Two slim struts carry the weight of a worn frame from the back down to a waist plate. Design the body of one strut.

- Ball centres are 207 mm apart. At each end the rod end, its nut and the collar of a tapped M6 plug take up 24 mm.
- The plugs are bonded 15 mm deep into the strut and are turned to suit it. They need at least 2.5 mm of metal round the M6 thread.
- Load: 250 N along the strut. The ball ends pass on no bending.
- A 5 mm cable is tied along one of the struts.
- The strut lies close to clothing and counts toward the wearer's load, so keep it light.
- 40 a year.

With ball joints at both ends the strut sees only push and pull, so a plain round tube is enough. Its length is 207 − 2 × 24 = 159 mm.

The plug sets the diameter, not the load. An 11.8 mm shank leaves 2.9 mm round the M6 thread and 0.1 mm for adhesive, which asks for a 12 mm bore. A 1 mm wall makes it 14 mm outside, in 6061.

That section is 41 mm², so 250 N is 6 MPa. Over 207 mm the strut is too stocky for Euler's formula, whose 14 kN lies above the 11 kN at which 6061-T6 yields. Johnson's formula puts buckling at about 9 kN, still some 35 times the load. The bond, 12 mm across and 15 mm long, sees about 0.4 MPa.

The tube weighs some 18 g. A solid 14 mm bar would weigh 66 g and gain nothing.

It is cut from drawn tube, and both ends are faced and lightly chamfered in the lathe. Square ends seat the plugs' collars, and the smooth outside lets a cable lie flat.

CAD program (CadQuery, mm):

```python
"""Support rod."""

import cadquery as cq

EDGE = 0.3
ROD_L = 207
ROD_D = 14
ROD_END_GAP = 22
ROD_BORE = 12
ROD_COLLAR = 2

ROD_BODY_L = ROD_L - 2 * (ROD_END_GAP + ROD_COLLAR)

result = (
    cq.Workplane("XY")
    .circle(ROD_D / 2)
    .circle(ROD_BORE / 2)
    .extrude(ROD_BODY_L)
    .edges("%CIRCLE")
    .edges(cq.selectors.RadiusNthSelector(-1))
    .chamfer(0.2)
    .edges("%CIRCLE")
    .edges(cq.selectors.RadiusNthSelector(0))
    .chamfer(EDGE)
)
```
